- Mounts a small servo across a robot's forearm and lets a toothed belt be tensioned.
- Datum: the motor's nominal axis; x along the belt; mm.
- Forearm: two flat pads in a pocket of 130 × 77, centred on the datum, with M5 threads at x ±48, y ±26. The pads begin 36 from the centre in x.
- Motor: 60 square, 110 long, 1.25 kg. It hangs between the pads, with its flange against the plate. Pilot 50 across and 3 high; four M5 threads, 10 deep, on a 70 circle.
- Belt adjustment: ±4 along x.
- Load: 100 N of belt pull at the motor's peak torque.
- A closed, dry room under a cover. The screws are reached from the cover's side.
- Make 400 a year.

Motor and plate move together, so only the joint to the forearm needs slots. Everything lies in one plane and the 100 N pull is small, so I cut the plate by laser from 4 mm S235. It is tumbled and zinc plated.

At 116 × 74 mm it has 7 mm free at each end of the pocket, more than the 4 mm of adjustment, and 1.5 mm on each side. Four slots, 5.5 mm wide and 13.5 mm long, lie over the forearm's threads. Washers under the screw heads bridge them.

The motor is centred in a 50.4 mm hole and held through four 5.5 mm holes. M5 × 12 screws then go 8 mm into its flange. At the end of its travel the motor's side is 34 mm from the centre, 2 mm short of the pads.

The part in OpenSCAD (millimetres):

```openscad
// J5 motor plate.

$fn = 96;

CLEARANCE = 5.5;         // M5

SMALL_PILOT = 50;
SMALL_MOTOR_RING = 70;
J5_PLATE = [116, 74];
J5_PLATE_R = 6;
J5_PLATE_T = 4;
J5_PLATE_SCREWS = [96, 52];

BELT_TRAVEL = 8;         // the travel, end to end, in the slots that slacken and tension the J5 belt


module oblong(w, h, r) {
    offset(r) square([w - 2 * r, h - 2 * r], center = true);
}

module slot(width, travel) {
    hull()
        for (x = [-1, 1])
            translate([x * travel / 2, 0]) circle(d = width);
}


linear_extrude(J5_PLATE_T)
    difference() {
        oblong(J5_PLATE[0], J5_PLATE[1], J5_PLATE_R);

        circle(d = SMALL_PILOT + 0.4, $fn = 192);

        for (x = [-1, 1], y = [-1, 1])
            translate([x * J5_PLATE_SCREWS[0] / 2, y * J5_PLATE_SCREWS[1] / 2])
                slot(CLEARANCE, BELT_TRAVEL);

        // J5 motor
        for (angle = [45 : 90 : 315])
            rotate(angle) translate([SMALL_MOTOR_RING / 2, 0]) circle(d = CLEARANCE);
    }
```
